A 6 mm coreless motor drives a micro servo through this small toothed wheel, at up to 44,300 rpm and with 0.6 mN·m at stall. The motor's knurled 0.8 mm shaft stands 3.6 mm out of its front face, around it a nose 0.6 mm high, and the mating gear lies from 1.7 to 2.7 mm off that face with some end float. That gear has 32 teeth of module 0.25 at 20°, shifted by -0.4, with an 8.45 mm tip and a 7.225 mm root circle, on centres of 5.125 mm; the ratio must lie between 3.5 and 3.6, the motor slides in with this wheel already on it, over a wall with a round dip of 3.4 mm diameter about the shaft's axis, and the yearly need is 60,000.

With 32 teeth opposite, only nine give a ratio in range: 3.56. So few teeth would be undercut, so the profile is shifted by +0.4 to match the gear. The gear's long tips reach below the pinion's base circle, and the flanks draw in by 2° at the root to clear them. The tips are 2.9 mm across, 0.06 mm short of the gear's root.

It is moulded in natural nylon. Under the root there is still 0.44 mm of wall around the shaft, and the 0.75 mm bore is pressed on the 0.8 mm knurl, with a lead-in at both ends.

The length is 2.1 mm, about twice the gear's width, so end float never uncovers a tooth. The rear 0.35 mm is a plain flange, 2.95 mm across. It takes the gate, which keeps the scar off the teeth, and it still passes the 3.4 mm dip.

CAD program (FreeCAD, mm):

```python
"""Pinion. Z runs along the shaft, away from the motor; z = 0 is the flange's rear face, 0.95 mm off the motor's front face."""

import FreeCAD as App
import Part
from FreeCAD import Vector
from math import acos, cos, hypot, pi, radians, sin, tan

lead_in = 0.1  # chamfer at both ends of the bore
module, pressure_angle = 0.25, 20
pinion_teeth, gear_teeth = 9, 32
shift, backlash, root_fillet = 0.4, 0.05, 0.3 * module  # the pinion's shift is positive, the gear's negative
tip_clearance, pinion_undercut = 0.25 * module, 2  # the pinion's flanks draw in by so many degrees at the root, clear of the gear's tips
pinion_d = 2.9
pinion_l = 2.1
pinion_flange_d = 2.95
pinion_flange_l = 0.35
pinion_bore = 0.75  # pressed on the knurled end of the 0.8 shaft, to the press's depth stop
gear_d = 8.45
centres = module * (pinion_teeth + gear_teeth) / 2


def turned(*outline):
    """A body of revolution about Z from its (radius, z) outline."""
    points = [Vector(r, 0, z) for r, z in outline]
    face = Part.Face(Part.makePolygon(points + points[:1]))
    return face.revolve(Vector(0, 0, 0), Vector(0, 0, 1), 360)


def teeth(count, profile_shift, outside_d, mate_d, length, undercut=0):
    """An involute spur with one tooth on +Y; its root clears the mate's tips."""
    alpha, step = radians(pressure_angle), 2 * pi / count
    pitch_r, tip_r = module * count / 2, outside_d / 2
    base_r, root_r = pitch_r * cos(alpha), centres - mate_d / 2 - tip_clearance
    thickness = module * (pi / 2 + 2 * profile_shift * tan(alpha)) - backlash / 2

    def half_angle(r):
        a = acos(base_r / r)
        return thickness / (2 * pitch_r) + tan(alpha) - alpha - (tan(a) - a)

    def at(r, angle):
        return Vector(-r * sin(angle), r * cos(angle), 0)

    radii = [base_r + (tip_r - base_r) * (k / 4) ** 1.5 for k in range(5)]
    foot, land = half_angle(base_r) - radians(undercut), half_angle(tip_r)
    edges = []
    for a in (k * step for k in range(count)):
        rising = [at(r, a - half_angle(r)) for r in radii]
        falling = [at(r, a + half_angle(r)) for r in reversed(radii)]
        rising_flank, falling_flank = Part.BSplineCurve(), Part.BSplineCurve()
        rising_flank.interpolate(rising)
        falling_flank.interpolate(falling)
        edges += [
            Part.LineSegment(at(root_r, a - foot), rising[0]).toShape(),
            rising_flank.toShape(),
            Part.Arc(at(tip_r, a - land), at(tip_r, a), at(tip_r, a + land)).toShape(),
            falling_flank.toShape(),
            Part.LineSegment(falling[-1], at(root_r, a + foot)).toShape(),
            Part.Arc(at(root_r, a + foot), at(root_r, a + step / 2), at(root_r, a + step - foot)).toShape(),
        ]
    body = Part.Face(Part.Wire(edges)).extrude(Vector(0, 0, length))
    corners = [
        e for e in body.Edges
        if e.BoundBox.ZLength > length / 2
        and hypot(e.CenterOfMass.x, e.CenterOfMass.y) < root_r + root_fillet / 2
    ]
    return body.makeFillet(root_fillet, corners)


def press_bore(d, length, mouth):
    """A bore with a lead-in at both ends."""
    r = d / 2
    return turned((0, 0), (r + mouth, 0), (r, mouth), (r, length - mouth), (r + mouth, length), (0, length))


pinion = teeth(pinion_teeth, shift, pinion_d, gear_d, pinion_l, pinion_undercut)
pinion = pinion.fuse(Part.makeCylinder(pinion_flange_d / 2, pinion_flange_l)).removeSplitter()
pinion = pinion.cut(press_bore(pinion_bore, pinion_l, lead_in))

result = pinion
Part.show(result)
```
